A finger works this handle to turn the plug of a small stopcock, and the same piece must also end the travel at shut and open. It sits in a slot across the plug's 7 mm head, 8.5 to 14.1 mm above the flow axis; the slot is 1.44 mm wide in its lowest 1.2 mm and 1.6 mm above. Below the head the plug is up to 6.5 mm across, but a round groove of 0.8 mm radius, 7.1 to 8.7 mm up, necks it to 4.9 mm and leaves room for a rounded corner under the slot's floor. The stops are two walls in the body, 0.75 mm off the plug's axis and 3.6 to 5 mm up, reaching 5 mm out at shut and 4.75 mm at open. The plug may sink 0.5 mm with wear. Turning takes up to 185 N mm, and the finger should need no more than 12 N; the handle's end must bear 50 N against either stop. When open, it lies beside a cartridge 16 mm across on the flow axis. Yearly need: 20,000.

Handle and stop can be one flat L, blanked in a single stroke from 1.5 mm strip. The thickness is 0.06 mm over the slot's narrow bottom, so the lever presses in and stands central while it is soldered.

Reach is 15.8 mm: 185 / 15.8 = 11.7 N at worst. The blade is 4 mm deep and its underside is 10.1 mm above the flow axis, 2.1 mm clear of the cartridge before any wear.

The leg is 2.6 mm wide, starts 3.6 mm out to clear the plug, and ends 4.1 mm up, which leaves 0.5 mm for sinking. At the open stop it takes 50 x 15.8 / 4.2 = 188 N, which bends it to about 750 MPa. That rules out brass and calls for hard 301 stainless. The heel fills the slot to its full depth, so only 4.4 mm of leg hangs free.

All outline corners are rounded for the die and the finger.

The model, in OpenSCAD:

```openscad
// Lever.

$fn = 96;

head_top = 14.1;
lever_t = 1.5;
blade_h = 4;
blade_y = 15.8;
leg_in = 3.6;
leg_out = 6.2;
leg_z = 4.1;
tip_r = 1.7;
corner_r = 0.75;
roll_r = 0.2;
heel_y = 3.4;
slot_z = 8.5;  // the heel ends flush with the head
blade_z = head_top - blade_h;
lever_outline = [[-leg_out, head_top], [-leg_out, leg_z], [-leg_in, leg_z], [-leg_in, slot_z],
                 [heel_y, slot_z], [heel_y, blade_z], [blade_y, blade_z], [blade_y, head_top]];

corner_steps = $fn / 4;
roll_steps = 12;

function unit(v) = v / norm(v);

// Outline in Y and Z with its square corners rounded, drawn in by inset
function rounded_outline(inset) = [
    let (n = len(lever_outline))
    for (i = [0 : n - 1])
        let (
            p = lever_outline[i],
            u = unit(lever_outline[(i + n - 1) % n] - p),
            v = unit(lever_outline[(i + 1) % n] - p),
            r = p[0] == blade_y ? tip_r : corner_r,
            turn = v[0] * u[1] - v[1] * u[0],  // 1 at outer corners, -1 at inner ones
            centre = p + r * (u + v)
        )
        for (j = [0 : corner_steps])
            let (a = 90 * j / corner_steps)
            centre - (r - turn * inset) * (v * cos(a) + u * sin(a))
];

// Solid through a stack of [x, inset] sections, from low x to high x
module skin(sections) {
    rings = [for (s = sections) [for (p = rounded_outline(s[1])) [s[0], p[0], p[1]]]];
    n = len(rings[0]);
    last = len(rings) - 1;

    polyhedron(
        points = [for (ring = rings) for (p = ring) p],
        faces = concat(
            [[for (i = [0 : n - 1]) i]],
            [for (k = [0 : last - 1]) for (i = [0 : n - 1])
                let (j = (i + 1) % n)
                [k * n + j, k * n + i, (k + 1) * n + i, (k + 1) * n + j]],
            [[for (i = [n - 1 : -1 : 0]) last * n + i]]
        ),
        convexity = 4
    );
}

module lever() {
    // The die rolls the edges of one face
    roll = [for (k = [0 : roll_steps])
        let (a = 90 * k / roll_steps)
        [-lever_t / 2 + roll_r * (1 - cos(a)), roll_r * (1 - sin(a))]];

    skin(concat(roll, [[lever_t / 2, 0]]));
}

lever();
```
